Design the driven pulley for the forearm's roll axis in a robot arm, 300 a year: a 9 mm wide HTD 5M belt from a 25-tooth flanged motor pulley must turn a hollow gearbox input 1.6 times slower than the motor. From the input's end face, which is 54 mm across with six M4 threads, 4.5 mm deep, on a 45 mm circle, the belt's middle lies 15.5 mm away, and a 34 mm cable tube passes right through and turns at a different speed. The pulley carries 5.4 N m at peak with losses and 2500 rpm in a dry, closed room, and the belt has to be slipped on sideways after the pulley is fitted.

The ratio asks for 25 × 1.6 = 40 teeth, about 62.5 mm over the tips. The load is light: 5.4 / 0.0318 = 170 N at the belt. So 6061 bar serves, turned first and then grooved and drilled on the mill.

The toothed rim is 11 mm wide for a 9 mm belt and has no flanges. The motor pulley's flanges already guide the belt, and a plain rim lets it slip on from the side. Sharp corners between grooves and rim would cut the belt at the roots of its teeth, so both edges of every groove are rounded to 0.4 mm. An HTD 5M form cutter rounds them as it mills the groove.

A 58 mm hub carries the rim out to the belt's plane. It is just smaller than the groove floors, so the cutter runs out freely. A recess 3 mm deep centres the hub on the 54 mm input flange. Six M4 screws pass through 21 mm of metal.

The 37 mm bore leaves 1.5 mm a side round the tube, and still gives the screw heads a full seat.

The model, in FreeCAD:

```python
"""Roll pulley. The free face of its teeth lies on z = 0 and its hub points up; the input's end face meets it at z = 21."""

import math
import FreeCAD as App
import Part
from FreeCAD import Vector

CLEAR = {3: 3.4, 4: 4.5, 5: 5.5, 6: 6.6, 8: 9, 10: 11, 12: 13.5}
LEAD = 0.5  # lead-in chamfer of seats and spigots


def polar(radius, angle):
    return radius * math.cos(math.radians(angle)), radius * math.sin(math.radians(angle))


def ring(circle, count, start=0):
    return [polar(circle / 2, start + 360 * k / count) for k in range(count)]


def post(d, low, high, x=0, y=0):
    return Part.makeCylinder(d / 2, high - low, Vector(x, y, low))


def seat(z, d, depth):
    """The space of a seat with its lead-in, down from z."""
    corners = [(0, 0), (d / 2 + LEAD, 0), (d / 2, -LEAD), (d / 2, -depth), (0, -depth), (0, 0)]
    profile = Part.Face(Part.makePolygon([Vector(r, 0, z + h) for r, h in corners]))
    return profile.revolve(Vector(0, 0, 0), Vector(0, 0, 1), 360)


BELT_PITCH = 5
PULLEY_4_TEETH = 40


def pitch_r(teeth):
    return teeth * BELT_PITCH / math.tau


INPUT_4 = (36, 54, -39.5)  # bore, flange and end of the gearbox's input; the end is measured from the gearbox's own seat, not from the pulley's z = 0
ROLL_PULLEY = (11, 21, 3, 58)  # width of its teeth, grip of its screws, pilot, hub
ROLL_PULLEY_HOLES = ring(45, 6)
BELT_LAND = 0.57
GROOVE_DEPTH = 2.16
GROOVE_W = 3.2
GROOVE_EDGE = 0.4  # radius where a groove meets the rim, to spare the roots of the belt's teeth


def pulley_groove(teeth):
    """The centre of an HTD 5M groove's round floor, from the axis."""
    return pitch_r(teeth) - BELT_LAND - GROOVE_DEPTH + GROOVE_W / 2


def pulley_teeth(teeth, low, high):
    tip, floor = pitch_r(teeth) - BELT_LAND, pulley_groove(teeth)
    half = GROOVE_W / 2

    # Centre of the edge radius, and where it meets the rim
    v = half + GROOVE_EDGE
    u = math.sqrt((tip - GROOVE_EDGE) ** 2 - v ** 2)
    angle = math.degrees(math.atan2(v, u))
    rim_u, rim_v = polar(tip, angle)
    du, dv = polar(GROOVE_EDGE, (angle - 90) / 2)
    mid_u, mid_v = u + du, v + dv

    # One groove on +X and the rim up to the next groove
    groove = [
        Part.Arc(Vector(rim_u, -rim_v, low), Vector(mid_u, -mid_v, low), Vector(u, -half, low)),
        Part.LineSegment(Vector(u, -half, low), Vector(floor, -half, low)),
        Part.Arc(Vector(floor, -half, low), Vector(floor - half, 0, low), Vector(floor, half, low)),
        Part.LineSegment(Vector(floor, half, low), Vector(u, half, low)),
        Part.Arc(Vector(u, half, low), Vector(mid_u, mid_v, low), Vector(rim_u, rim_v, low)),
        Part.Arc(
            Vector(rim_u, rim_v, low),
            Vector(*polar(tip, 180 / teeth), low),
            Vector(*polar(tip, 360 / teeth - angle), low),
        ),
    ]
    edges = []
    for k in range(teeth):
        edges += [g.toShape().rotated(Vector(0, 0, 0), Vector(0, 0, 1), 360 * k / teeth) for g in groove]
    return Part.Face(Part.Wire(edges)).extrude(Vector(0, 0, high - low))


wide, grip, pilot, hub = ROLL_PULLEY
pulley = pulley_teeth(PULLEY_4_TEETH, 0, wide)
pulley = pulley.fuse(post(hub, wide, grip + pilot)).removeSplitter()
pulley = pulley.cut(post(INPUT_4[0] + 1, 0, grip))
pulley = pulley.cut(seat(grip + pilot, INPUT_4[1], pilot))
for x, y in ROLL_PULLEY_HOLES:
    pulley = pulley.cut(post(CLEAR[4], 0, grip, x, y))

result = pulley
Part.show(result)
```
